A toy drone's rotor turns on this shaft, at up to 6,350 rpm. We use 800,000 a year.

Two oiled bronze bushes with 1.5 mm bores carry it. With the lower one's bottom face as z = 0, they fill z = 0 to 2.5 and z = 16.5 to 19. A plastic gear is pressed on below, with its hub's top at z = −0.15 and its underside at −4.9. A plastic sleeve that carries the propeller is pressed on above, from z = 19.15; a screw's hole in it comes down to z = 25.4. Both have blind bores, which will be made to suit your ends.

The sleeve goes on first. The shaft is then pushed down through both bushes into the gear, and must not scratch them. It passes on 0.4 N of lift and 4.5 mN m, or 24 mN m for an instant when blocked. Propellers get knocked sideways, so it must resist bending just above the upper bush.

The running diameter is 1.47 mm, which leaves 0.03 mm of play in the bushes. C45 steel, hardened and ground, wears slowly against bronze and springs back from knocks. Heading from wire sizes both ends without waste.

Each end needs a knurl to grip plastic, and the gear's end has to pass the bushes. So only that end is reduced, to 1.3 mm, behind a short cone that finishes just inside the lower bush. At 24 mN m its shear stress is 16 × 24 / (π × 1.3³) = 56 MPa, which is low for this steel.

The upper end keeps its full size into the sleeve. Reduced to 1.3 mm as well, it would lose 31% of its bending strength right where a knocked propeller bends it.

The shaft runs from z = −4.1 to 24.6, 28.7 mm in all. That gives the gear 3.95 mm of grip and the sleeve 5.45, and stays clear of the screw. Both tips are chamfered by 0.15 mm.

The model, in FreeCAD:

```python
"""Rotor shaft. Hardened rotor shaft, at its full size up into the propeller's sleeve, where it is knurled. The gear's knurled end is reduced, behind a cone, to pass the bushes.
The model leaves out both knurls. Its z = 0 lies 1.6 above the lower bush's bottom face."""

import FreeCAD as App
import Part
from FreeCAD import Vector

LEAD_IN = 0.3
GEAR_Z = -6.5
GEAR_WEB = 0.8
CARRIER_Z = -1.2
FLANGE_T = 0.4
END_FLOAT = 0.3
GEAR_TOP = CARRIER_Z - FLANGE_T - END_FLOAT / 2
SHAFT_D = 1.47
KNURL_D = 1.3
SHAFT_Z = GEAR_Z + GEAR_WEB
SHAFT_TOP = 23
SHAFT_POINT = 0.15

points = [(0, SHAFT_Z), (KNURL_D / 2 - SHAFT_POINT, SHAFT_Z), (KNURL_D / 2, SHAFT_Z + SHAFT_POINT), (KNURL_D / 2, GEAR_TOP), (SHAFT_D / 2, GEAR_TOP + LEAD_IN),
          (SHAFT_D / 2, SHAFT_TOP - SHAFT_POINT), (SHAFT_D / 2 - SHAFT_POINT, SHAFT_TOP), (0, SHAFT_TOP)]
profile = Part.Face(Part.makePolygon([Vector(x, 0, z) for x, z in points + points[:1]]))
shaft = profile.revolve(Vector(0, 0, 0), Vector(0, 0, 1), 360)

result = shaft
Part.show(result)
```
